A robot's plastic head, about 1 kg, is clamped to its neck by four M4 screws on a 50 mm circle. They pass a steel disc 60 mm in diameter, then this part, then the head's 3 mm nylon floor, into the neck's flange. The gap between disc and floor is 2 mm nominal, and the moulded floor isn't perfectly flat. Cables come up through a 24 mm hole on the same axis. The layer should keep the head tight without crushing or marking the nylon, and keep it from rattling while the robot drives. Indoor temperatures. We build 300 robots a year, with one in each.

An uneven nylon floor under a stiff steel disc needs something soft between them, so this is a rubber washer. It is 2.5 mm thick and is squeezed to the 2 mm gap, a fifth of its thickness. That keeps pressure on the floor where it dips and stops rattling.

The outside matches the disc's 60 mm, so the clamping force spreads over its whole face. A 24 mm hole clears the cables, and four 4.5 mm holes on the 50 mm circle pass the screws.

It is a flat profile, so it is cut by laser from sheet. At 300 a year that needs no mould.

The part in FreeCAD (millimetres):

```python
"""Head gasket."""

import math
import FreeCAD as App
import Part
from FreeCAD import Vector


def circle(radius, count, start):
    """Points evenly spaced round a circle, the first at start degrees."""
    ways = [math.radians(start) + math.tau * k / count for k in range(count)]
    return [(radius * math.cos(t), radius * math.sin(t)) for t in ways]


CLEAR = {3: 3.4, 4: 4.5, 5: 5.5, 6: 6.6}  # ISO 273 clearance holes
NECK_SCREWS = circle(25, 4, 45)
NECK_WAY_D = 24
HEAD_GASKET_T = 2.5
HEAD_FOOT_D = 60

gasket = Part.makeCylinder(HEAD_FOOT_D / 2, HEAD_GASKET_T)
holes = [Part.makeCylinder(NECK_WAY_D / 2, HEAD_GASKET_T + 2, Vector(0, 0, -1))]
for x, y in NECK_SCREWS:
    holes.append(Part.makeCylinder(CLEAR[4] / 2, HEAD_GASKET_T + 2, Vector(x, y, -1)))
gasket = gasket.cut(holes)

result = gasket
Part.show(result)
```
